When the locket is opened, this plate hides the works in its front half and shuts in the catch spring. Origin: compass centre in the seam plane, y toward the chain, mm.

It lies in a rebate 0.3 deep, whose floor is at z 0.3. The rebate's edge follows the case: foot at y −11.35, crown 11.75 on radius 17.05, sides leaning 8°, 7.42 (left) and 8.42 (right) from the origin, corners 0.8. Two studs of diameter 1, at (7.34, 7.55) and (4.97, −9.28), are headed over it.

The compass cup passes through the middle, 11.23 across; its 12.4 flange bears on the plate at z 0.1. A spring tongue 3 wide passes at mid-right, its inner face 7.22 from the origin, and swings 0.5 inward. Opening the locket presses the spring on the plate with up to 10 N, close to the studs. It is seen, so it must match the rose gold case. 300 a year.

The flange at z 0.1 and the rebate floor at 0.3 leave exactly 0.2 mm, so that is the thickness. Brass C260 sheet, laser cut and gilded in the same rose gold, matches the case and needs no tool.

The outline is 0.1 mm smaller than the rebate all round, and the stud holes are 1.2 mm, which covers the scatter of the cut and the plating. The centre hole is 11.6 mm: it clears the cup, while the 12.4 mm flange still covers 0.4 mm of plate and holds it down round the middle.

For the tongue there is a notch, open to the right edge and 4.4 mm long. Its inner edge lies 0.75 mm behind the tongue at rest, so 0.25 mm is left at full swing and the plate never acts as the spring's stop.

The spring's 10 N lands beside the stud heads, so the thin sheet has hardly any lever to bend over.

The part in FreeCAD (millimetres):

```python
"""Inner frame. z = 0 is its seen face, which lies 0.1 above the seam plane."""

from math import cos, radians, sin
import FreeCAD as App
import Part
from FreeCAD import Vector

TOP, FOOT, FOOT_W = 12.2, 11.8, 15.7
TAPER = 8
ARCH_R = 17.5
FRONT_WALLS = (0.8, 2, 1)  # top and foot, hinge side, catch side
POCKET_R = 0.8
ARCH_Y = TOP - ARCH_R
SIDE = FOOT_W / 2 * cos(radians(TAPER)) + FOOT * sin(radians(TAPER))
INNER_T = 0.2
INNER_PLAY = 0.1
LEDGE = 0.35
STUD_D = 1
REBATE_WALLS = (FRONT_WALLS[0] - LEDGE, *FRONT_WALLS[1:])
LEAF_SPAN = 17
LEAF_IN = 2.2
POST_D = 2
TONGUE_W = 3
NECK_R = 0.7
TONGUE_ROOM = 0.75
POSTS = [(-LEAF_IN - POST_D / 2, way * LEAF_SPAN / 2) for way in (-1, 1)]
SEAT_D = 11.2


def upright_edges(shape):
    """The edges that run along z."""
    return [e for e in shape.Edges if abs(e.Vertexes[0].Z - e.Vertexes[-1].Z) > 0.01]


def pocket(height, inset, walls):
    """The inside of the walls."""
    ends, left, right = (wall + inset for wall in walls)
    foot = ends - FOOT

    def side_x(wall, y):
        return (SIDE - wall + y * sin(radians(TAPER))) / cos(radians(TAPER))

    arch = Part.makeCylinder(ARCH_R - ends, height, Vector(0, ARCH_Y, 0))
    outline = Part.makePolygon([
        Vector(-side_x(left, foot), foot, 0),
        Vector(side_x(right, foot), foot, 0),
        Vector(side_x(right, TOP), TOP, 0),
        Vector(-side_x(left, TOP), TOP, 0),
        Vector(-side_x(left, foot), foot, 0),
    ])
    body = Part.Face(outline).extrude(Vector(0, 0, height)).common(arch)
    return body.makeFillet(POCKET_R, upright_edges(body))


turn = App.Rotation(Vector(0, 0, 1), -TAPER)
right_side = App.Placement(turn.multVec(Vector(SIDE, 0, 0)), turn)

seat = Part.makeCylinder(SEAT_D / 2 + 2 * INNER_PLAY, INNER_T)
studs = [
    Part.makeCylinder(STUD_D / 2 + INNER_PLAY, INNER_T, right_side.multVec(Vector(x, y, 0)))
    for x, y in POSTS
]

# the tongue passes here
tongue_l = 2 * (LEAF_IN + TONGUE_ROOM)
tongue_w = TONGUE_W + 2 * NECK_R
tongue = Part.makeBox(tongue_l, tongue_w, INNER_T, Vector(-tongue_l / 2, -tongue_w / 2, 0))
tongue = tongue.makeFillet(NECK_R / 2, upright_edges(tongue))
tongue.Placement = right_side

result = pocket(INNER_T, INNER_PLAY, REBATE_WALLS).cut([seat, *studs, tongue])
Part.show(result)
```
